A 55 mm robot joint has its driver board at the rear, and this part closes that end. We need 2,000 a year. Heights run forward from the joint's rear face; the sockets face -y.

- Motor base: plate face at 10, with a 52.97 mm register standing 1.5 mm back from it. Four M2 threads on 50 mm at 45°, for screws with flat heads 1.1 mm high.
- Board: 51.5 mm across, rear face at 6.2, with 6.2 mm wide notches on the diagonals reaching in to radius 20.4. A tab 21.2 mm wide carries the sockets out to y -25.6. Four screw heads, 4 mm across, reach down to 5.1 on a 35 mm circle, at 20°, 160°, 225° and 315°.
- Six transistors in a row 24.6 mm long at y 13.4; their hot faces lie at 5.3 and must be cooled.
- Sockets: from x -10.8 to 8.7, down to 1.0, from mouths near y -26 in to y -16.6. Plugs enter from the side.
- Motor leads loop back to 2.6 near y 20.
- A steady bracket bolts to the rear with four M3 on 38 mm at 45°.
- Dry indoor use; hands touch it.

The cover is both lid and heat sink, so I mill it from turned 6061 bar and anodise it black. Walls and floor are 1.2 mm. A pedestal 25 by 4.4 mm rises to 4.6 mm under the transistors, and a soft 1 mm pad squeezed to 0.7 mm fills the gap.

The bracket's M3 threads need more depth than the floor has. Ribs on the diagonals are 4.6 mm high there, enough for 3 mm of thread, a flat-bottomed run-out and 0.8 mm of floor. Further out the same ribs go on as posts through the board's notches and take the M2 screws, whose heads lie in notches 1.2 mm deep.

The window is 29.5 mm wide and open up to the base. Under the sockets the floor is thinned to 0.8 mm, which clears them by 0.2 mm, and it ends in a straight edge. Inside corners have a 2.2 mm radius, so that a 4 mm cutter can run round them.

CAD program (CadQuery, mm):

```python
"""Driver cover."""

import math
import cadquery as cq

BODY_D = 55
COVER_H = 10
WALL = 1.2
LEAD_IN = 0.3
REAR_PCD, REAR_THREAD = 38, 3  # four blind M3 for the steady bracket; the joint's torque is held at its other end, not here
WINDOW_W, SILL_Y, SILL_T = 29.5, -24.7, 0.8
COVER_PCD, COVER_ANGLE = 50, 45
COVER_NOTCH_W, COVER_NOTCH_DEPTH = 4.8, 1.2
RIB_W, RIB_H, PEDESTAL_W, POCKET_R = 5.6, 4.6, 4.4, 2.2
POST_PCD = 47  # centres of the round ends of the cover's screw posts
THREAD = {1.6: (0.35, 1.25, 1.8), 2: (0.4, 1.6, 2.2), 2.5: (0.45, 2.05, 2.7), 3: (0.5, 2.5, 3.2)}
FLAT_RUN_OUT = 1.6  # pitches that a flat tap drill goes beyond a blind thread
MOUTH = 0.1  # chamfer of drilled holes
BASE_RING_D = 53
BASE_RING_H = 1.5
TAB_W = 21.2
TAB_Y = -25.6
XT_L = 9
XT_PEG_Y = 3.1
FET_Y = 13.4
PAD_L = 25
COVER_BORE = BODY_D - 2 * WALL


def tapped_hole(size, depth):
    """A blind thread above z = 0, with its chamfer and the run-out of its tap drill."""
    pitch, drill, _ = THREAD[size]
    floor = depth + FLAT_RUN_OUT * pitch
    return (
        cq.Workplane("XZ")
        .polyline([
            (0, 0), (size / 2 + MOUTH, 0), (size / 2, MOUTH), (size / 2, depth),
            (drill / 2, depth), (drill / 2, floor), (0, floor),
        ])
        .close()
        .revolve(360, (0, 0, 0), (0, 1, 0))
    )


def open_slots(pcd, width, height, z=0):
    """Round-ended slots that run from a pitch circle out past the rim."""
    reach = (BODY_D - pcd) / 2 + width
    return (
        cq.Workplane("XY", origin=(0, 0, z))
        .polarArray((pcd + reach) / 2, COVER_ANGLE, 360, 4)
        .slot2D(reach + width, width)
        .extrude(height)
    )


def cover_room(rib_pcd, z, height, pedestal=False):
    """The cover's inside at one level: ribs stand in from the wall on the diagonals."""
    room = (
        cq.Workplane("XY", origin=(0, 0, z))
        .circle(COVER_BORE / 2)
        .extrude(height)
        .cut(open_slots(rib_pcd, RIB_W, height, z))
        .edges("|Z")
        .filter(lambda e: abs(e.Center().y) > 1
                and math.hypot(e.Center().x, e.Center().y) > COVER_BORE / 2 - 0.01)
        .fillet(POCKET_R)
    )
    if pedestal:  # takes the MOSFETs' heat
        block = cq.Workplane("XY", origin=(0, FET_Y, z)).rect(PAD_L, PEDESTAL_W).extrude(height)
        room = (
            room.cut(block)
            .edges("|Z")
            .filter(lambda e: abs(abs(e.Center().y - FET_Y) - PEDESTAL_W / 2) < 0.001)
            .fillet(POCKET_R)
        )
    return room


def window_pocket(width, top_y):
    """A round-cornered pocket above the sill, from top_y out past the rim."""
    return (
        cq.Workplane("XY", origin=(0, top_y - BODY_D / 8, SILL_T))
        .rect(width, BODY_D / 4)
        .extrude(COVER_H)
        .edges("|Z")
        .fillet(POCKET_R)
    )


cover = (
    cq.Workplane("XZ")
    .polyline([
        (0, 0),
        (BODY_D / 2 - LEAD_IN, 0),
        (BODY_D / 2, LEAD_IN),
        (BODY_D / 2, COVER_H),
        (BASE_RING_D / 2 + LEAD_IN, COVER_H),
        (BASE_RING_D / 2, COVER_H - LEAD_IN),
        (BASE_RING_D / 2, COVER_H - BASE_RING_H),
        (0, COVER_H - BASE_RING_H),
    ])
    .close()
    .revolve(360, (0, 0, 0), (0, 1, 0))
)
cover = cover.cut(cover_room(POST_PCD, RIB_H, COVER_H - BASE_RING_H - RIB_H))
cover = cover.cut(cover_room(REAR_PCD, WALL, RIB_H - WALL, pedestal=True))

# The opening in the wall, and the shallow bed of the sockets behind it
cover = cover.cut(window_pocket(WINDOW_W, TAB_Y + XT_PEG_Y + POCKET_R))
cover = cover.cut(window_pocket(TAB_W - 2, TAB_Y + XT_L + POCKET_R))
cover = cover.cut(
    cq.Workplane("XY", origin=(0, SILL_Y - BODY_D / 8, 0)).rect(WINDOW_W, BODY_D / 4).extrude(SILL_T)
)

# Notches and clearance holes for the cover's screws
cover = cover.cut(open_slots(COVER_PCD, COVER_NOTCH_W, COVER_NOTCH_DEPTH))
cover = cover.cut(
    cq.Workplane("XY")
    .polarArray(COVER_PCD / 2, COVER_ANGLE, 360, 4)
    .circle(THREAD[2][2] / 2)
    .extrude(COVER_H)
)

thread = tapped_hole(3, REAR_THREAD).val()
cover = cover.cut(
    cq.Workplane("XY")
    .polarArray(REAR_PCD / 2, COVER_ANGLE, 360, 4)
    .eachpoint(lambda loc: thread.moved(loc))
)

result = cover
```
